A plate-cutting machine runs on two long steel box tubes, each lying across three shorter box-section feet. This part ties tube to foot, one on each side of every crossing.

Datum: the tube's centreline, on the foot's top face.
- The tube is 200 mm wide and 120 mm high, with 5 mm walls and outside corners of 10 mm radius. Its underside rests on the foot.
- The foot is 60 mm wide, with 5 mm walls and edges of 8 mm radius.
- A 16 mm levelling stud passes through the foot 135 mm from the centreline and may stand 40 mm above it. Stay clear of it.
- Worst load: 1.7 kN on one stud while the opposite one hangs free.
- Indoor workshop; the base is painted as a whole.
- 1440 a year.

The tube's rounded corner leaves a wedge-shaped gap above the foot, where a direct fillet weld has no clean root. A piece of square bar fills that corner and offers two flat faces to weld.

I take 20 mm bar in S235, which welds to both tubes. The lower 10 mm of its height faces the tube's radius; the upper 10 mm lies against flat wall. Its outer face stands 120 mm from the centreline, 7 mm short of the stud.

With one stud loaded, the foot pivots on the edge of the tube's flat, 90 mm out, and pulls on the far cleat with 1700 × 45 / 190 = 403 N. That is little for a weld along the foot's 44 mm flat.

The length is 60 mm, equal to the foot's width. One saw cut makes each piece; it needs no holes and has no left or right hand.

CAD program (CadQuery, mm):

```python
"""Foot cleat. The origin is the middle of its underside, 110 mm to one side of the tube's centreline; Y runs along the tube."""

import cadquery as cq

FOOT_W = 60
CLEAT_SIDE = 20


def make_foot_cleat():
    return cq.Workplane("XY").box(
        CLEAT_SIDE, FOOT_W, CLEAT_SIDE, centered=(True, True, False)
    )


result = make_foot_cleat()
```
